The battery and electronics bay of our patrol robot needs a wall towards the rear wheels, to keep their spray out. Sixty a year.

Take y from the robot's middle and z from the ground. The wall stands against two posts, 30 wide at y ±160, and a cross member from z 448 to 488. Two rails, 40 square, pass through it at y ±262, also from z 448 to 488. Below it is the battery tray, whose top edge is at z 187. The deck's underside is at z 488. The side panels' inner faces stand at y ±372 up to z 453, then slope in to y 331 at the deck.

Eight cables pass at z 430, in M16 glands at y -56, -32, -8, 16, 40, 84, 108 and 132. A brake actuator of 1.4 kg hangs on the wheel side, on M4 at (-64.5, 312.5) and (64.5, 287.5). On the bay side, half of the electronics shelf's 6 kg rests on the wall, at z 340 to 346.

This wall is there to keep water out, and carries little: at 3 g the actuator pulls with 41 N, and its half of the shelf with 88. So it is a flat blank of 1.5 mm DC01, laser-cut with no bends and welded to the posts. Steel, because the frame is steel.

The outline follows its neighbours. It starts at the tray's edge at z 187 and goes up to the deck, or 2 mm short of it between the rails. Its sides stand at y ±361, which leaves 11 mm to the side panels for a sealed edge strip. Only at the shoulder does it step out to ±371 and follow the panels' slope.

The rails pass through notches open at the top, 42 wide. That is 1 mm of air on each side and 0.5 below, enough to raise the wall into a welded frame from underneath. Left open, the same air would let spray in, and so would the butt joint on the tray, which isn't welded. So a bead of polyurethane sealant goes round both rails and along that joint, laid from the bay side once the frame is painted.

Along the panels' slope 1 mm is left. The panels' designer is asked for a soft sponge strip, 10 wide and 3 thick, inside each panel where the wall's edge meets it from the shoulder to the rail; the edge presses 2 mm deep into it. The sealed edge strip below ends at z 450, 1.5 mm under the wall's step, and spray could drop in behind its seal. Its designer is asked to take it up to z 455, and to turn the seal in there against the wall's face. Until both are done, spray still gets in at the shoulders and along the slope, and the wall doesn't yet keep the bay dry.

Eight holes of 16.3 take the glands in one row, and two of 4 take pressed studs for the actuator, so no screw head stands in the bay.

CAD program (build123d, mm):

```python
"""Rear bulkhead."""

from functools import cache
from build123d import *

FAIRING_T, DECK_Z, DECK_Y = 3, 491, 331
SIDE_Y = 374
SHOULDER_Z = 455
BODY_Z = 530
RAIL = 40
RAIL_Y = 262
FRAME_TOP = DECK_Z - FAIRING_T
FRAME_UNDER = FRAME_TOP - RAIL
BAY_X = 81
TRAY_Z = 137
TRAY_H = 50
BULKHEAD_T = 1.5
BULKHEAD_Y = 361
SHELF_Z = 346
SHELF_T = 2
GLANDS = {"motor brake": (-1, 108), "phase U": (-1, -56), "phase V": (-1, -32), "phase W": (-1, -8), "encoder": (-1, 16), "tail lamp": (-1, 40), "rear edge": (-1, 84), "brake actuator": (-1, 132),
          "pilot": (1, -134), "charger": (1, -110), "dock plus": (1, -80), "dock minus": (1, -56), "right headlamp": (1, -20), "left headlamp": (1, 4), "right stop": (1, 30), "front edge": (1, 58), "left stop": (1, 84),
          "steering": (1, 109), "angle sensor": (1, 133)}
GLAND_D = 16
GLAND_Z = 430
SHELVES_Z = (770, 980)
UNITS = {"Fuse box": ("bay", 0, -203, 116, 80, 34, 0, 3, 2), "Contactor": ("bay", 0, -130, 116, 58, 38, 0, 2, 3), "Precharge module": ("bay", 0, -82, 116, 30, 26, 0, 1, 4),
         "Motor controller": ("bay", 0, 13, 116, 152, 36, 9, 8, 1), "Safety relay": ("bay", 0, 114, 116, 42, 36, 0, 2, 5), "Chassis controller": ("bay", 0, 187, 116, 96, 32, 0, 4, 2),
         "Plug box": ("bay", 0, 296, 116, 62, 30, 0, 3, 5), "Brake actuator": ("bulkhead", 0, 0, 116, 50, 40, 0, 2, 3),
         "Converter 24 V": ("floor", -190, -120, 160, 100, 45, 7, 3, 1), "Converter 12 V": ("floor", -190, 120, 160, 100, 45, 7, 3, 1), "Fuse block": ("floor", -190, 0, 120, 120, 36, 0, 5, 3),
         "Amplifier": ("floor", 260, 0, 110, 120, 40, 6, 5, 1), "Computer": ("lower", 70, 0, 200, 230, 78, 15, 10, 1), "Video recorder": ("lower", -135, 0, 130, 200, 46, 0, 2, 1),
         "Network switch": ("upper", 95, 0, 100, 200, 36, 0, 9, 1), "Router": ("upper", -60, -65, 76, 116, 30, 0, 6, 1), "Satellite receiver": ("upper", -60, 65, 76, 100, 32, 0, 4, 1),
         "Inertial unit": ("upper", -175, -65, 50, 50, 24, 0, 1, 1), "Lidar interface": ("floor", 420, 0, 60, 64, 28, 0, 3, 1)}
ACTUATOR_Z = 300                             # outside the rear bulkhead, so that no brake fluid enters the bay
EAR = 6.5
X, Y, Z = Vector(1, 0, 0), Vector(0, 1, 0), Vector(0, 0, 1)
DOWN = (Align.CENTER, Align.CENTER, Align.MAX)


def at(point, z_dir=Z, x_dir=None):
    """A place whose z axis points along z_dir."""
    return Plane(point, x_dir=x_dir or (Y if abs(Vector(z_dir).normalized().X) > 0.9 else X - Vector(z_dir).normalized() * Vector(z_dir).normalized().X), z_dir=z_dir).location


def on_plane(place, points, height=0):
    return [place * Pos(x, y, height) for x, y in points]


def level(z):
    return Pos(0, 0, z)


def outline(points, radius=0, plane=Plane.XY):
    """A closed polygon as a sketch, with round corners if a radius is given."""
    with BuildSketch(plane) as sketch:
        Polygon(*(points if sum(a[0] * b[1] - a[1] * b[0] for a, b in zip(points, [*points[1:], points[0]])) > 0 else points[::-1]), align=None)
        if radius:
            fillet(sketch.vertices(), radius)
    return sketch.sketch


def bore(places, d, depth):
    """A flat-bottomed hole that goes down from each place."""
    with Locations(*places):
        Cylinder(d / 2, depth, align=DOWN, mode=Mode.SUBTRACT)


def unit_screws(where):
    """The fixing holes of the electric units on one level."""
    return [(x + end * (length / 2 + EAR), y + end * width / 4) for on, x, y, length, width, *_ in UNITS.values() if on == where for end in (-1, 1)]


LEVELS = {"bay": level(SHELF_Z + SHELF_T), "floor": level(BODY_Z), "lower": level(SHELVES_Z[0]), "upper": level(SHELVES_Z[1]), "bulkhead": at((-BAY_X, 0, ACTUATOR_Z), -X, Y)}


def bulkhead(end):
    """Keeps the wheels' spray out of the bay; built as it stands. Sealant fills the gaps round the rails and the joint on the tray."""
    top, low, rail = FRAME_TOP - 2, FRAME_UNDER - 0.5, RAIL / 2 + 1
    half = [(BULKHEAD_Y, TRAY_Z + TRAY_H), (BULKHEAD_Y, SHOULDER_Z - 3.5), (SIDE_Y - 3, SHOULDER_Z - 3.5), (SIDE_Y - 3, SHOULDER_Z - 1.5), (DECK_Y - 1, FRAME_TOP), (RAIL_Y + rail, FRAME_TOP),
            (RAIL_Y + rail, low), (RAIL_Y - rail, low), (RAIL_Y - rail, top)]
    with BuildPart() as p:
        extrude(outline([*half, *[(-y, z) for y, z in half[::-1]]], plane=Plane.YZ.offset(end * BAY_X)), BULKHEAD_T, dir=X * -end)
        bore([gland_place(name) for name, (wall, _) in GLANDS.items() if wall == end], GLAND_D + 0.3, BULKHEAD_T)
        if end < 0:
            bore(on_plane(LEVELS["bulkhead"], unit_screws("bulkhead")), 4, BULKHEAD_T)
    return p.part


def gland_place(name):
    end, y = GLANDS[name]
    return at((end * BAY_X, y, GLAND_Z), X * end, Z)


@cache
def make_rear_bulkhead():
    return bulkhead(-1)


result = make_rear_bulkhead()
```
